- Keeps spilled medium from creeping behind a pump's mounting plate and through the panel to its motor.
- Datum: pump axis.
- Plate: 78 mm wide, from 35 mm below the axis to 48 mm above it, corners 4 mm.
- A raised land on its back, 57 mm square with 4 mm corners, centred on the axis, bears on the panel and holds the rest of the plate 1 mm off. The motor's screws pass inside the land.
- Two M4 holes go right through the plate, 32 mm to each side and 16 mm below the axis. Their screws end 1 mm short of its back.
- Water, medium, alcohol wipes.
- 300 pieces yearly.

The gap is fixed at 1 mm by metal, so the free thickness sets the squeeze. Closed-cell EPDM foam 1.5 mm thick is pressed by a third: enough to seal against a sheet that isn't quite flat, and little enough to spring back after service.

The gasket fills the whole space between the land and the plate's edge. That leaves no ledge where medium could collect, and the land centres it during assembly. Its narrowest side, at the bottom, is 6.5 mm wide.

It has no screw holes. The motor's screws lie inside the land, and the plate's two through holes are simply covered from behind, so they can't leak either. The frame is laser-cut from sheet, which needs no tool.

The part in build123d (millimetres):

```python
"""Large pump gasket."""

from build123d import *

PUMP_PLATE_W = 78
PUMP_PLATE_LOW = -35
PUMP_PLATE_TOP = 48
PUMP_FOAM = 1.5
PUMP_LAND = 57
CUT = Mode.SUBTRACT


def pump_plate_outline():
    with BuildSketch() as outline:
        with Locations((0, (PUMP_PLATE_TOP + PUMP_PLATE_LOW) / 2)):
            RectangleRounded(PUMP_PLATE_W, PUMP_PLATE_TOP - PUMP_PLATE_LOW, 4)
    return outline.sketch


def pump_land():
    with BuildSketch() as land:
        RectangleRounded(PUMP_LAND, PUMP_LAND, 4)
    return land.sketch


with BuildPart() as gasket:  # drawn at its free thickness
    with BuildSketch():
        add(pump_plate_outline())
        add(pump_land(), mode=CUT)
    extrude(amount=PUMP_FOAM)

result = gasket.part
```
